Four of these hold the two plates of a laboratory tube rack apart, so 200,000 are needed a year. The user pushes them in by hand with 50 N at most, and can pull them out again.

Take the lower socket's mouth as z = 0, on the post's axis. The upper socket's mouth faces it at z = 31. Both bores are 6.17 mm at the mouth, with an R0.4 lead-in, and narrow to 6.0 mm at 10 mm depth. There a ledge opens into a 7.2 mm recess. The upper socket is open at z = 41.5, with free room above; the bench is at z = -12.5 and must not be touched. The flat seat round each mouth covers at least 7 to 8.9 mm across. A wall stands 4.8 mm from the axis, up to z = 7.

Each end must hold a pull of 12 N without rattling. The plates are polypropylene, autoclaved at 121 °C and frozen at -80 °C. Moulds are two-part, without slides.

Polypropylene suits the steam and the springy ends, and 200,000 a year justifies injection moulding. The 31 mm shank is a cross of 2.8 mm ribs within 9 mm; a solid rod would sink. Its shoulders set the gap between the plates.

Both ends are alike, so the post fits either way up. Each peg is 11.5 mm long, so the lower one stops 1 mm short of the bench. A slit 1.3 mm wide and 9 mm long makes two prongs, whose barbs reach 0.35 mm over the ledge. They catch 10.15 mm from the shoulder, which leaves 0.15 mm for moulding scatter. The 30° front lets them in, and the 70° back holds until a firm pull.

The peg has 0.1 mm of play a side. Four V ribs at its root are crushed by about 0.1 mm, which stops the rattle.

The mould parts lengthwise through the barbed ribs, and the slit runs along the pull, so neither needs a slide. The other two ribs have 1° of draft.

CAD program (CadQuery, mm):

```python
"""Post. Its origin is halfway along the shank, at z = 15.5 in the brief."""

from math import radians, tan
import cadquery as cq

PLATE_T = 3.5
DRAFT, HOLE_DRAFT = 1, 0.5
FOOT_H = 9  # a plain collar that covers the peg's end
BORE_D = 6  # at the ledge, from where it widens to the mouth
LEDGE = 10  # from the mouth to the recess's floor, on which the barbs catch
SHANK_D, SHANK_L = 9, 31
RIB_T, RIB_R, FLUTE_R = 2.8, 0.4, 0.6
PEG_SETBACK = 1  # of the peg's end from the foot's sole
PEG_L = PLATE_T + FOOT_H - PEG_SETBACK
PEG_R, NOSE_R = 1.2, 0.8
ROOT_R = 0.3
PEG_PLAY = 0.1  # a side, between the peg and its bore
CRUSH, CRUSH_L = 0.1, 2  # the bore crushes four V ribs at the peg's root, against sway and rattle
CRUSH_LEAD = 20  # slope of a rib's pointed end
SLIT_W, SLIT_R = 1.3, 0.2
SLIT_L = 9
CATCH = LEDGE + 0.15  # from the shoulder to the barb, with play for the scatter of both mouldings
BARB_H, BARB_LAND = 0.35, 0.25  # its reach over the ledge, and its crest's length
BARB_LEAD, BARB_BACK = 30, 70


def bore_r(depth):
    """Radius of a socket's bore at that depth from its mouth."""
    return BORE_D / 2 + (LEDGE - depth) * tan(radians(HOLE_DRAFT))


shoulder, end = SHANK_L / 2, SHANK_L / 2 + PEG_L
root_r, catch_r, end_r = (bore_r(depth) - PEG_PLAY for depth in (0, CATCH, PEG_L))
catch, crest_r = shoulder + CATCH, BORE_D / 2 + BARB_H
crest = catch + (crest_r - catch_r) / tan(radians(BARB_BACK))
nose_r = crest_r - (end - crest - BARB_LAND) * tan(radians(BARB_LEAD))
crush_h = PEG_PLAY + CRUSH
crush_rib = (
    cq.Workplane("XY", origin=(root_r - crush_h, 0, shoulder))
    .polygon(4, 4 * crush_h)
    .extrude(CRUSH_L)
    .faces(">Z")
    .workplane()
    .polygon(4, 4 * crush_h)
    .extrude(PEG_L - SLIT_L - CRUSH_L, taper=CRUSH_LEAD)
)
# Four flutes leave a cross; the ribs along y are drafted
root, lean = RIB_T / 2, SHANK_D * tan(radians(DRAFT))
flutes = (
    cq.Workplane("XY")
    .polyline([(root, root), (SHANK_D, root), (SHANK_D, SHANK_D), (root - lean, SHANK_D)])
    .close()
    .extrude(end)
    .edges("|Z").edges("<Y").edges("<X")
    .fillet(FLUTE_R)
    .mirror("XZ", union=True)
    .mirror("YZ", union=True)
)
# Shank and peg
peg = (
    cq.Sketch()
    .polygon([(0, 0), (SHANK_D / 2, 0), (SHANK_D / 2, shoulder), (root_r, shoulder),
              (end_r, end), (0, end), (0, 0)])
    .vertices(cq.NearestToPointSelector((end_r, end, 0)))
    .fillet(PEG_R)
    .reset()
    .vertices(cq.NearestToPointSelector((root_r, shoulder, 0)))
    .fillet(ROOT_R)
    .reset()
)
post = cq.Workplane("XZ").placeSketch(peg).revolve(360, (0, 0, 0), (0, 1, 0))
# Barbs, on the two ribs along x
barb = (
    cq.Sketch()
    .polygon([(root_r / 2, catch), (catch_r, catch), (crest_r, crest), (crest_r, crest + BARB_LAND),
              (nose_r, end), (root_r / 2, end), (root_r / 2, catch)])
    .vertices(cq.NearestToPointSelector((nose_r, end, 0)))
    .fillet(NOSE_R)
    .reset()
)
barbs = (
    cq.Workplane("XZ")
    .placeSketch(barb)
    .revolve(90, (0, 0, 0), (0, 1, 0))
    .rotate((0, 0, 0), (0, 0, 1), -45)
    .mirror("YZ", union=True)
)
post = post.union(barbs).cut(flutes)


def at_shank_corner(edge):
    """Whether an upright edge is an outer corner of the shank's ribs."""
    c = edge.Center()
    x, y = abs(c.x), abs(c.y)
    return c.z < shoulder and min(x, y) > RIB_R and max(x, y) > root_r


post = post.edges("|Z").filter(at_shank_corner).fillet(RIB_R)
for angle in (0, 90, 180, 270):
    post = post.union(crush_rib.rotate((0, 0, 0), (0, 0, 1), angle))
# A slit through the ribs along y, drafted to both sides, parts the peg into two springy prongs
slit = (
    cq.Workplane("XZ")
    .center(0, end)
    .slot2D(2 * SLIT_L, SLIT_W, 90)
    .extrude(BORE_D, taper=-HOLE_DRAFT)
    .mirror("XZ", union=True)
)
post = post.cut(slit)


def at_slit_mouth(edge):
    """Whether an edge is on the slit's rim in the peg's round sides."""
    c = edge.Center()
    return abs(c.x) < SLIT_W / 2 + SLIT_R and abs(c.y) > BORE_D / 3 and c.z > end - SLIT_L


post = post.edges().filter(at_slit_mouth).fillet(SLIT_R)

result = post.mirror("XY", union=True)
```
